- Joins a drone's left tail boom to its sloping tail panel, and closes the boom's end.
- Datum: the boom's axis at the transport joint; x forward.
- Boom ahead of x 0: round, 33 across.
- Plug-in tube, 25 outside: stands 80 forward into the boom and is held 80 deep in this part. A 3 mm dowel at x -20, from below, sets its depth and roll.
- Tail panel: symmetrical, 10 % thick, from x -2 to x -247. Its plane passes through the boom's axis and rises inboard at 33.7°. Skins, 0.8 thick, end 23 from the axis. At the apex, 601 from the axis, the panel is screwed to its mirrored twin.
- Panel spar: 12 mm tube at x -45, ending 15 from the axis. Hinge wire: 2 mm at x -173, ending 16 from it.
- Flap on that wire: fills the panel behind x -165, swings 25° each way, and ends 24 from the axis.
- Two 3 mm leads pass from the panel, near x -139, into the tube.
- Air load: 80 N across the panel.
- 100 a year, and 100 mirrored.

Here a round boom, a sloping wing section, two tubes and a lead channel meet. Sintered PA12 makes it one hollow piece, which is then painted.

The body is 33 across to continue the boom. It runs to x -270, rounding off over the last 130, so it ends behind the panel's trailing edge.

The seat for the plug-in tube is 25.2 across and 80 deep, and a smaller bore behind it forms a stop. With 80 N at the panel's quarter chord, 63 behind the joint, the seat takes 5 N m. That is about 0.2 MPa over its length. The load also acts about 300 up the panel, and so rolls the seat. Even without the other panel's support that is 24 N m, or 0.3 MPa of shear in the glue, so glue and nylon are hardly loaded. A 3.1 hole takes the dowel.

Behind the seat the walls are 2, since weight at the tail must be balanced at the nose.

The panel's stub ends where the skins begin, and a tongue reaches 7 inside them for bonding. The spar sits in a 12.2 bore and the wire in 2.05. An 11 high channel takes the leads into the hollow body.

The part in CadQuery (millimetres):

```python
"""Tail root left."""

import math
import cadquery as cq

SEAM = 0.085  # half of the epoxy line between two skins
BOND = 0.15  # epoxy line between a skin and what it lies on
SKIN = 0.8
CORE = SKIN + BOND
DOWEL_HOLE = 3.1
EDGE_HALF, EDGE_BREAK = 1.3, 0.7  # blunt trailing edge of two drawn skins
SMALL_TUBE_D = 12
FITTING_WALL = 1.9
WEB_FROM = 11
WIRE_BORE = 2.05
TAIL_X, TAIL_CHORD, APEX_Z, TAIL_BOOM_Z = -882, 245, 500, 167
TAIL_FOIL = (0.10, 0)
TAIL_HINGE = 74
TAIL_TO = 578
TAIL_LAP = 7
TAIL_SPAR_X, TAIL_SPAR_FROM, TAIL_SPAR_L, TAIL_LANE = 202, 26, 560, 108
TAIL_WIRE_FROM, TAIL_WIRE_L = 4, 581
BOOM_Y = 500
TAIL_SEAM = -635
BOOM_END = -905
TAIL_BOOM_D = 33
SPIGOT_D = 25
SPIGOT_HALF = 80
TAIL_ROOT_WALL = 2
SPIGOT_DOWEL_X = -20  # from the seam
FAR = 4000


def slab(x=(-FAR, FAR), y=(-FAR, FAR), z=(-FAR, FAR)):
    (x0, x1), (y0, y1), (z0, z1) = x, y, z
    return cq.Workplane("XY").box(x1 - x0, y1 - y0, z1 - z0, centered=False).translate((x0, y0, z0))


def foil_point(v, inset=0):
    """A point of a NACA four-digit section: v runs from -1 (trailing edge, below) through 0 (nose) to 1."""
    thick, camber = TAIL_FOIL

    def point(v):
        s = v * v
        half = 5 * thick * TAIL_CHORD * (0.2969 * abs(v) - 0.126 * s - 0.3516 * s**2 + 0.2843 * s**3 - 0.1036 * s**4) + EDGE_HALF * s
        mean = camber * TAIL_CHORD * ((0.8 * s - s * s) / 0.16 if s < 0.4 else (0.2 + 0.8 * s - s * s) / 0.36)
        return cq.Vector(TAIL_CHORD * (1 - s), mean + math.copysign(half, v))

    way = (point(v + 1e-4) - point(v - 1e-4)).normalized()
    return point(v) + cq.Vector(-way.y, way.x) * inset


def foil(inset=0, back=EDGE_BREAK):
    """The section, or what lies inset inside it, ending back ahead of the trailing edge."""
    end = math.sqrt(1 - back / TAIL_CHORD)
    points = [foil_point(end * k / 16, inset) for k in range(-16, 17)]
    outline = cq.Workplane("XZ").spline(points, parameters=list(range(len(points))))
    if not inset:
        lip = EDGE_HALF - EDGE_BREAK
        outline = outline.lineTo(0, lip).lineTo(0, -lip)
    return outline.close().val()


def tail_solid(y0, y1, inset=0, back=EDGE_BREAK):
    section = foil(inset, back)
    ends = [section.moved(cq.Location((0, y, 0))) for y in (y0, y1)]
    return cq.Workplane(obj=cq.Solid.makeLoft(ends, True))


def tail_lap(y0, y1):
    return tail_solid(y0, y1, CORE, 20).intersect(slab(x=(TAIL_HINGE + WEB_FROM, FAR)))


def span_rod(x, y0, y1, d):
    return cq.Workplane("XZ", origin=(x, y0, 0)).circle(d / 2).extrude(y0 - y1)


def boom_end(front, inset=0):
    """The tail root's round body, or what lies inset inside it."""
    rear, r = BOOM_END - TAIL_SEAM + 2 * inset, TAIL_BOOM_D / 2 - inset
    return (
        cq.Workplane("XZ")
        .moveTo(rear, 0)
        .lineTo(front, 0)
        .lineTo(front, r)
        .lineTo(rear + 130, r)
        .bezier([(rear + 130, r), (rear + 50, r), (rear, 0.75 * r), (rear, 0)])
        .close()
        .revolve(360, (0, 0, 0), (1, 0, 0))
    )


TAIL_SLOPE = math.degrees(math.atan2(APEX_Z - TAIL_BOOM_Z, BOOM_Y))
TAIL_SPAN = math.hypot(APEX_Z - TAIL_BOOM_Z, BOOM_Y)
# the left tail panel: y runs from the apex down to the boom
FIN = cq.Location((TAIL_X - TAIL_SEAM, -BOOM_Y, APEX_Z - TAIL_BOOM_Z), (1, 0, 0), -TAIL_SLOPE)


def make_tail_root_left():
    """The end of the boom, with the stub of the tail panel; the origin lies on the boom's axis at the seam."""
    root = boom_end(0)
    for stub in (tail_solid(TAIL_TO, TAIL_SPAN), tail_lap(TAIL_TO - TAIL_LAP, TAIL_TO + 1)):
        root = root.union(cq.Workplane(obj=stub.val().moved(FIN)))

    # seat of the plug-in tube, the spigot, and the hollow behind it
    root = root.cut(cq.Workplane("YZ", origin=(1, 0, 0)).circle((SPIGOT_D + 0.2) / 2).extrude(-SPIGOT_HALF - 1))
    root = root.cut(cq.Workplane("YZ").circle((SPIGOT_D - 1) / 2).extrude(-SPIGOT_HALF - 4))
    root = root.cut(boom_end(-SPIGOT_HALF - 3, TAIL_ROOT_WALL))

    # dowel hole from below, through the wall into the seat of the spigot
    root = root.cut(cq.Workplane("XY", origin=(SPIGOT_DOWEL_X, 0, 0)).circle(DOWEL_HOLE / 2).extrude(-TAIL_BOOM_D))

    # hollow of the stub, spar, hinge wire and cable lane
    hollow = tail_solid(TAIL_TO - TAIL_LAP - 1, TAIL_SPAN - TAIL_BOOM_D / 2 - 1, FITTING_WALL, 30).intersect(
        slab(x=(TAIL_HINGE + WEB_FROM + 2, TAIL_SPAR_X - 9))
    )
    spar = span_rod(TAIL_SPAR_X, 500, TAIL_SPAR_FROM + TAIL_SPAR_L + SEAM, SMALL_TUBE_D + 0.2)
    wire = span_rod(TAIL_HINGE, 500, TAIL_WIRE_FROM + TAIL_WIRE_L + SEAM, WIRE_BORE)
    lane = slab((TAIL_LANE - 9, TAIL_LANE + 52), (500, TAIL_SPAN), (-5.5, 5.5))
    for pocket in (hollow, spar, wire, lane):
        root = root.cut(cq.Workplane(obj=pocket.val().moved(FIN)))
    return root


result = make_tail_root_left()
```
